The drum of a small concrete mixer overhangs forward from a steel boss, and this strut is one of four that carry the boss above the barrow's frame. Take as datum the point where the strut's axis crosses that of a level 34 mm cross tube. From there the axis runs to a point 85.7 mm forward, 142.7 mm inward and 320.5 mm up. The boss is 60 mm in diameter; its axis rises forward at 26° and passes 14.3 mm further inward than that point. Both ends are welded, and so is a 3 mm plate along its outer side, which ties it to the front strut. In a pour, a heaped drum makes a tipping moment of 875 N·m about the front struts' feet, which stand 173 mm ahead of this one's; the two rear struts hold the pedestal down. Rain and slurry reach it. Yearly need: 500.

The two rear struts share 875 N·m / 0.173 m = 5,060 N of uplift. Along this one, 361 mm long between its end points, that is about 2.8 kN of pull. A mild steel tube of 22 × 2 mm has 126 mm² of section, so the pull alone makes only 23 MPa. The rest of the section is there for bending, since the welded ends also resist the drum's overhang.

A round tube suits this compound angle. Each end is coped to the round that it meets, 34 mm below and 60 mm above, so the weld gap stays small all round. Welding closes both ends, so a 4 mm hole in one wall near the foot lets the hot air out. That hole faces the rear and 15° upward, with nearly 50 mm of closed tube below it, so if it stayed open, rain and slurry would run in and stand above the foot's weld. Once the strut's welds have cooled, the hole is therefore closed with a plug weld, before painting. The tube is then sealed, and its bare inside needs no paint.

The part in CadQuery (millimetres):

```python
"""Rear strut right.

The part's origin is the brief's datum, but its z runs up along the strut's axis and its x points to the rear, 15° upward.
The places of the tubes that it meets are first given in the machine's coordinates: x forward, y to the left, z up.
"""

from math import cos, radians, sin, tan
import cadquery as cq

WHEEL_D = 350
AXLE_D = 30
AXLE_Z = WHEEL_D / 2
TUBE_D, STRUT_D, VENT_D = 34, 22, 4
WALL = 2
SADDLE = 3  # the rails are welded into copes in the axle
RAIL_Z = AXLE_Z + (AXLE_D + TUBE_D) / 2 - SADDLE
TOWER_X = -335
TILT = 26
DRUM_D = 610
UP = (cos(radians(TILT)), 0, sin(radians(TILT)))
DRUM = cq.Plane(origin=(-74, 0, 610), xDir=(0, 1, 0), normal=UP)
BOSS_D = 60
STRUT_Y, STRUT_LEAN = 157, 24
REAR_S = -195  # where it aims on the drum's axis


def on_axis(s):
    """The point at s on the drum's axis."""
    return DRUM.toWorldCoords((0, 0, s))


top = on_axis(REAR_S)
y = STRUT_Y - (top.z - RAIL_Z) * tan(radians(STRUT_LEAN))
start = cq.Vector(TOWER_X, -STRUT_Y, RAIL_Z)
way = cq.Vector(top.x, -y, top.z) - start
place = cq.Plane(origin=start, xDir=way.cross(cq.Vector(0, 1, 0)), normal=way).location

# the tubes that it meets
cross_tube = (
    cq.Workplane("XZ", origin=(TOWER_X, 0, RAIL_Z))
    .circle(TUBE_D / 2)
    .extrude(2 * STRUT_Y, both=True)
)
boss = cq.Workplane(DRUM).circle(BOSS_D / 2).extrude(DRUM_D, both=True)

piece = cq.Workplane("XY").circle(STRUT_D / 2).circle(STRUT_D / 2 - WALL).extrude(way.Length)
for tube in (cross_tube, boss):
    piece = piece.cut(cq.Workplane(obj=tube.val().moved(place.inverse)))

# lets hot air out; plug-welded once the strut's welds have cooled
vent = cq.Workplane("YZ", origin=(0, 0, 2 * TUBE_D)).circle(VENT_D / 2).extrude(STRUT_D)

result = piece.cut(vent)
```
